Please design the front end housing of a small servo motor, 3,000 a year. Datum is the mounting face; depths run rearward.

Machine side: 60 mm square face, 50 h7 pilot 3 mm high, four M4 screws on a 70 mm circle. A 22 x 7 mm bearing starts at depth 1.5 and must stand 0.15 proud, so that a 30 mm keeper with three M2 screws at radius 13 clamps it. A retaining ring within a 16 mm circle is fitted from the front.

At depth 14.5 the round 59 mm body, with a lug of 3 mm radius over each of its screws, joins on, with a 55.00 mm spigot 4 mm long, a 2 mm dowel at (-24.3, 16.4) entering 3.25 mm, and four M3 cap screws at (±26.7, ±13.6) whose heads stay below the mounting face. The windings' plastic bobbin, between radii 15.3 and 25.1, reaches forward to depth 6.2 and its two 1.5 mm pegs at radius 24.2 to 4.7, the copper only to 6.7. The bearing sees 88 N radially and 58 N of thrust. The outside gets wiped down.

The shield must put pilot, bearing and spigot on one axis and still leave room for the windings. I die-cast it in A380, with all draft along the shaft, then turn the faces and fits and paint the outside.

The flange is 7 mm thick and drops to the round body, so M4 heads sit beside it. The bearing seat is 22.01 mm in a boss 30 mm across at its end. The boss face lies at 8.35 mm and the bearing ends at 8.5, which gives the keeper its 0.15 mm of nip. In front, a lip with a 17 mm opening stops the outer ring and lets the retaining ring through.

Round the boss the floor drops to 1.5 mm depth, with a step at 4.3 mm under the bobbin's rim and pegs. The register is 55.03 mm, 0.03 over the spigot, and leaves a wall of about 1.8 mm. Notches 4 mm deep sink the 3 mm screw heads by 1 mm.

The model, in FreeCAD:

```python
"""Front shield."""

import FreeCAD as App
import Part
from FreeCAD import Vector
from math import acos, copysign, cos, degrees, radians, sin, sqrt, tan

FLANGE, FLANGE_T, FLANGE_R, FLANGE_EDGE_R, BLEND = 60, 7, 3.5, 1, 0.6
PILOT_D, PILOT_H, RECESS_D = 49.99, 3, 27
MOUNT_PCD, MOUNT_HOLE = 70, 4.5
LEAD_IN = 0.3  # on the bearing seat and the register; the pilot has twice as much
STOCK = 0.4  # on the machined faces of the casting
BODY_R, LUG_R, LUG_INNER, LUG_EDGE_R = 29.5, 3, 9.5, 0.8
TIE_R, TIE_ANGLE = 30, 27
TIE_X, TIE_Y = TIE_R * cos(radians(TIE_ANGLE)), TIE_R * sin(radians(TIE_ANGLE))
TIES = [(sx * TIE_X, sy * TIE_Y) for sx in (1, -1) for sy in (1, -1)]
NOTCH_W, NOTCH_DEPTH = 6.4, 4
SEAM_AT = 14.5
SHIELD_DRAFT = 1.5
BOSS_DRAFT = 4
REGISTER_D = 55.03
SHIELD_REGISTER_AT = 10.3
ROOM_R = 25.7
DOWEL_HOLE = 2.1
DOWEL_DEPTH = 4
DOWEL = (-24.3, 16.4)
PITCH = {2: 0.4, 2.5: 0.45, 3: 0.5, 4: 0.7}
TAP_DRILL = {2: 1.6, 2.5: 2.05, 3: 2.5, 4: 3.3}
CLEAR = {2: 2.3, 2.5: 2.9, 3: 3.4, 4: 4.5}
POINT = 0.5 / tan(radians(59))  # height of a drill's point for each mm of diameter
BEARING_W = 7
SEAT_D = 22.01
LIP_D = 17
FRONT_BEARING_AT = 1.5
KEEPER_AT = FRONT_BEARING_AT + BEARING_W
KEEPER_NIP = 0.15  # the front bearing stands proud of its boss, so that the keeper clamps the outer ring
BOSS_AT = KEEPER_AT - KEEPER_NIP
KEEPER_D = 30
KEEPER_SCREW_R = 13
KEEPER_ANGLE = 90
KEEPER_TAP = 5
SHIELD_FLOOR_AT, SHIELD_STEP_AT, SHIELD_STEP_R = 1.5, 4.3, 23


def polar(radius, angle):
    return radius * cos(radians(angle)), radius * sin(radians(angle))


def lean(length, angle):
    """How far a drafted face moves over a length."""
    return length * tan(radians(angle))


def polygon(*corners):
    """A wire through corners of (x, y) or (x, y, radius)."""
    points = [Vector(*p[:2]) for p in corners]
    turns = []
    for before, point, after, corner in zip(points[-1:] + points[:-1], points, points[1:] + points[:1], corners):
        if len(corner) < 3:
            turns.append([point])
            continue
        back, on = (before - point).normalize(), (after - point).normalize()
        radius, half = corner[2], back.getAngle(on) / 2
        middle = (back + on).normalize()
        turns.append([point + back * (radius / tan(half)), point + middle * (radius / sin(half) - radius), point + on * (radius / tan(half))])
    edges = []
    for turn, following in zip(turns, turns[1:] + turns[:1]):
        if len(turn) == 3:
            edges.append(Part.Arc(*turn).toShape())
        if (following[0] - turn[-1]).Length > 1e-6:
            edges.append(Part.LineSegment(turn[-1], following[0]).toShape())
    return Part.Wire(edges)


def turned(*profile):
    """Revolves a profile of (radius, z) or (radius, z, corner radius) about z."""
    upright = polygon(*profile).rotated(Vector(0, 0, 0), Vector(1, 0, 0), 90)
    return Part.Face(upright).revolve(Vector(0, 0, 0), Vector(0, 0, 1), 360)


def drill_depth(size, thread):
    return thread + 3 * PITCH[size]


def drilled(d, depth):
    """A blind hole that goes down from z = 0."""
    return turned((0, 0), (0, -depth - POINT * d), (d / 2, -depth), (d / 2, 0))


def tapped(size, thread):
    """A blind tapped hole that goes down from z = 0."""
    core, depth = TAP_DRILL[size], drill_depth(size, thread)
    return turned((0, 0), (0, -depth - POINT * core), (core / 2, -depth), (core / 2, -thread), (size / 2, -thread), (size / 2, 0))


def radius_arc(start, end, radius):
    """An arc that bulges to the left of its way, or to the right if the radius is negative."""
    chord = end - start
    sagitta = abs(radius) - sqrt(radius ** 2 - chord.Length ** 2 / 4)
    left = Vector(-chord.y, chord.x, 0).normalize()
    return Part.Arc(start, (start + end) * 0.5 + left * copysign(sagitta, radius), end)


def body_section(z, grow=0.0, inset=0.0):
    """The motor's section at a height, with the round showing between the lugs of each side; inset: how far draft has moved its faces in."""
    body, lug, inner = BODY_R + grow - inset, LUG_R + grow - inset, LUG_INNER - grow + inset
    hollow, edge = LUG_EDGE_R + inset, LUG_EDGE_R - inset
    side, angle = TIE_X + lug, TIE_ANGLE + degrees(acos((BODY_R - LUG_R) / TIE_R))
    root_x, root_y = sqrt((body + hollow) ** 2 - (inner - hollow) ** 2), inner - hollow
    share = body / (body + hollow)
    # a quarter of the outline as points, each with the radius of the arc that leads to it
    quarter = [
        ((root_x * share, root_y * share), -body), ((root_x, inner), hollow), ((side - edge, inner), 0), ((side, inner + edge), -edge),
        ((side, TIE_Y), 0), ((TIE_X + polar(lug, angle)[0], TIE_Y + polar(lug, angle)[1]), -lug), (polar(body, angle), 0)]
    points, radii = [p for p, _ in quarter], [r for _, r in quarter]
    points = points + [(-x, y) for x, y in points[::-1]]
    points, radii = points + [(-x, -y) for x, y in points], 2 * (radii + [-body] + radii[:0:-1])
    points = [Vector(x, y, z) for x, y in points]
    edges = []
    for start, end, radius in zip(points[-1:] + points[:-1], points, radii):
        curve = radius_arc(start, end, radius) if radius else Part.LineSegment(start, end)
        edges.append(curve.toShape())
    return Part.Wire(edges)


def flange_prism(depth):
    sections = []
    for z in (-STOCK, depth):
        inset = lean(z + STOCK, SHIELD_DRAFT)
        half, radius = FLANGE / 2 - inset, FLANGE_R - inset
        section = polygon((half, -half, radius), (half, half, radius), (-half, half, radius), (-half, -half, radius))
        sections.append(section.translated(Vector(0, 0, z)))
    return Part.makeLoft(sections, True, True)


def notch_section(x, y, z, radius):
    """A slot from a tie screw out through the side of the flange."""
    left, right = sorted((x, x + copysign(NOTCH_W, x)))
    a, b = Vector(left, y - radius, z), Vector(right, y - radius, z)
    c, d = Vector(right, y + radius, z), Vector(left, y + radius, z)
    return Part.Wire([
        Part.LineSegment(a, b).toShape(),
        Part.Arc(b, Vector(right + radius, y, z), c).toShape(),
        Part.LineSegment(c, d).toShape(),
        Part.Arc(d, Vector(left - radius, y, z), a).toShape()])


def front_shield_casting():
    blend = Part.makeLoft([body_section(FLANGE_T + z * BLEND, grow * BLEND) for z, grow in ((-1.5, 2.25), (1.5, -0.25))], True, True)
    blend = blend.common(flange_prism(SEAM_AT))

    casting = flange_prism(FLANGE_T)
    casting = casting.makeFillet(FLANGE_EDGE_R, [e for e in casting.Edges if e.CenterOfMass.z > FLANGE_T - 0.01])
    start, end = FLANGE_T - FLANGE_EDGE_R, SEAM_AT + STOCK
    body = Part.makeLoft([body_section(start), body_section(end, inset=lean(end - start, SHIELD_DRAFT))], True, True)
    casting = casting.fuse(body).fuse(blend)
    # pilot
    pilot = PILOT_D / 2 + STOCK
    casting = casting.fuse(turned(
        (0, -PILOT_H), (pilot, -PILOT_H), (pilot + lean(PILOT_H, BOSS_DRAFT), -STOCK, 0.6), (ROOM_R + 1, -STOCK), (ROOM_R + 1, 0), (0, 0)))
    casting = casting.removeSplitter()
    # room for the end turns, round the bearing boss, and the register
    boss, top, seat = KEEPER_D / 2, BOSS_AT + STOCK, SEAT_D / 2 - STOCK
    register, ledge = REGISTER_D / 2 - STOCK, SHIELD_REGISTER_AT + STOCK
    casting = casting.cut(turned(
        (0, -PILOT_H), (RECESS_D / 2, -PILOT_H), (RECESS_D / 2 - lean(PILOT_H, 3 * BOSS_DRAFT), 0, 0.8), (LIP_D / 2 - STOCK, 0),
        (LIP_D / 2 - STOCK / 2, FRONT_BEARING_AT + STOCK), (seat - lean(BEARING_W, BOSS_DRAFT), FRONT_BEARING_AT + STOCK, 0.8), (seat, top),
        (boss, top), (boss + lean(top - SHIELD_FLOOR_AT, BOSS_DRAFT), SHIELD_FLOOR_AT, 1),
        (SHIELD_STEP_R - lean(SHIELD_STEP_AT - SHIELD_FLOOR_AT, 2 * BOSS_DRAFT), SHIELD_FLOOR_AT, 1.5), (SHIELD_STEP_R, SHIELD_STEP_AT),
        (ROOM_R - lean(ledge - SHIELD_STEP_AT, BOSS_DRAFT), SHIELD_STEP_AT, 0.8), (ROOM_R, ledge),
        (register - lean(end - ledge, BOSS_DRAFT), ledge, 0.8), (register, end), (0, end)))
    # notches for the heads of the tie screws
    for x, y in TIES:
        casting = casting.cut(Part.makeLoft([
            notch_section(x, y, NOTCH_DEPTH, NOTCH_W / 2),
            notch_section(x, y, -STOCK, NOTCH_W / 2 + lean(NOTCH_DEPTH + STOCK, BOSS_DRAFT / 2))], True, True))
    return casting


far, end, register = FLANGE, SEAM_AT + 1, REGISTER_D / 2
shield = front_shield_casting()
# mounting face and pilot
shield = shield.cut(turned(
    (PILOT_D / 2 - 2 * LEAD_IN, -PILOT_H), (far, -PILOT_H), (far, 0), (PILOT_D / 2, 0), (PILOT_D / 2, 2 * LEAD_IN - PILOT_H)))
# face for the round body and register for its spigot
shield = shield.cut(turned(
    (0, SHIELD_REGISTER_AT), (register, SHIELD_REGISTER_AT), (register, SEAM_AT - LEAD_IN), (register + LEAD_IN, SEAM_AT),
    (far, SEAM_AT), (far, end), (0, end)))
# bearing seat and the keeper's face
land = KEEPER_D / 2 + 1
shield = shield.cut(turned(
    (0, -1), (LIP_D / 2, -1), (LIP_D / 2, FRONT_BEARING_AT), (SEAT_D / 2, FRONT_BEARING_AT), (SEAT_D / 2, BOSS_AT - LEAD_IN),
    (SEAT_D / 2 + LEAD_IN, BOSS_AT), (land, BOSS_AT), (land, end), (0, end)))
for i in range(4):
    x, y = polar(MOUNT_PCD / 2, 45 + i * 90)
    shield = shield.cut(Part.makeCylinder(MOUNT_HOLE / 2, end + PILOT_H, Vector(x, y, -PILOT_H)))
for x, y in TIES:
    shield = shield.cut(Part.makeCylinder(CLEAR[3] / 2, end + PILOT_H, Vector(x, y, -PILOT_H)))
for i in range(3):
    x, y = polar(KEEPER_SCREW_R, KEEPER_ANGLE + i * 120)
    shield = shield.cut(tapped(2, KEEPER_TAP).translated(Vector(x, y, BOSS_AT)))
shield = shield.cut(drilled(DOWEL_HOLE, DOWEL_DEPTH).translated(Vector(*DOWEL, SEAM_AT)))

result = shield
Part.show(result)
```
